Two opposed spring fingers hold a capped blood tube of up to 30 g while it is swung over; the tube is 12 or 13 mm across and must go on and off sideways with less than 10 N, for 500,000 cycles. From the seated tube's axis and the holder's middle plane, each finger lies on a flat web face 3.5 mm off the plane, in a channel 8.3 mm wide that starts 43.5 mm behind the axis, with M2 threads 37 and 29 mm behind it; a clamp grips up to 25.5 mm behind, and the web ends 5.9 mm behind in a shallow seat for the tube. The finger must draw the tube into that seat at a friction of 0.4, and 2,400 are needed a year.

The finger must pull the tube backward as well as squeeze it, so it has to close ahead of the tube's middle. I put the throat 4.5 mm ahead, with a 40° flank behind it and a tip flared 30° to guide the tube in. A seated 13 mm tube spreads the flank to about 30°, whose tangent of 0.58 is still above the friction of 0.4.

Hard 301 strip, 0.4 mm thick and 7 mm wide, is the spring. A 13 mm tube opens each finger by about 4.5 mm, 30 mm from the clamp. The stress is 1.5 × 190,000 × 0.4 × 4.5 / 30², about 570 MPa, against a yield near 1,000 MPa. Fatigue life is still to be tested.

The free shape is set 0.3 mm inward, so an empty finger rests on the web and does not rattle. At 2,400 a year the strip is cut and then formed on a multi-slide, with 1.6 mm inside radii.

The part in CadQuery (millimetres):

```python
"""Leaf. A spring finger as it stands free: set inward, so that it presses on the holder's web, with a vee for the tube and a flared tip.
Spread by a seated tube, its flank still slopes over 30 degrees, and draws the tube in at a friction of 0.4.
The pair holds a 13 mm tube by 2.9 N along its axis, a 12 mm tube by 2.1 N, and goes on and off sideways at about 6 N.
Origin: the middle of the grip's height, on the holder's middle plane, 82.5 behind the seated tube's axis; y runs ahead, toward the tube."""

import math
import cadquery as cq

CLEARANCE = {2: 2.4, 2.5: 2.9, 3: 3.4}
WEB_W = 7
TUBE_Y = 82.5
VEE_Y, THROAT_X, THROAT_Y = TUBE_Y - 1.5, 1.8, TUBE_Y + 4.5  # the leaves bear well ahead of the tube's middle, and draw it into the seat
LEAF_T, LEAF_R, LEAF_W, LEAF_FROM, LEAF_ANGLE, LEAF_FLARE, FLARE_ANGLE, LEAF_SET = 0.4, 1.6, 7, 42, 40, 7, 30, 0.3
CLAMP_GRIP = 15


def folded(section, t, r, *points):
    """The section of a sheet that is folded along a middle line."""

    def beside(point, way):
        return (point.x - way.y * t / 2, point.y + way.x * t / 2)

    points = [cq.Vector(*point) for point in points]
    section = section.moveTo(*beside(points[0], (points[0] - points[1]).normalized()))
    # up one side of the sheet, and back down the other
    for line in (points, points[::-1]):
        ways = [(b - a).normalized() for a, b in zip(line, line[1:])]
        section = section.lineTo(*beside(line[0], ways[0]))
        for corner, way, turned in zip(line[1:-1], ways, ways[1:]):
            setback = (r + t / 2) * math.tan(way.getAngle(turned) / 2)
            section = section.lineTo(*beside(corner - way * setback, way))
            section = section.tangentArcPoint(beside(corner + turned * setback, turned), relative=False)
        section = section.lineTo(*beside(line[-1], ways[-1]))
    return section.close()


def leaf_line():
    """A free leaf's middle line: root, end of the clamp, knee, vee, throat and tip."""
    root, slope, flare = WEB_W / 2 + LEAF_T / 2, math.tan(math.radians(LEAF_ANGLE)), math.radians(FLARE_ANGLE)
    knee, vee = root - LEAF_SET, THROAT_X + (THROAT_Y - VEE_Y) * slope
    return ((root, LEAF_FROM), (root, LEAF_FROM + CLAMP_GRIP), (knee, VEE_Y - (vee - knee) / slope), (vee, VEE_Y), (THROAT_X, THROAT_Y),
            (THROAT_X + LEAF_FLARE * math.sin(flare), THROAT_Y + LEAF_FLARE * math.cos(flare)))


leaf = folded(cq.Workplane("XY", origin=(0, 0, -LEAF_W / 2)), LEAF_T, LEAF_R, *leaf_line()).extrude(LEAF_W)

clearance_holes = (
    cq.Workplane("YZ", origin=(0, LEAF_FROM + CLAMP_GRIP / 2, 0))
    .pushPoints([(-4, 0), (4, 0)])
    .circle(CLEARANCE[2] / 2)
    .extrude(WEB_W)
)

result = leaf.cut(clearance_holes)
```
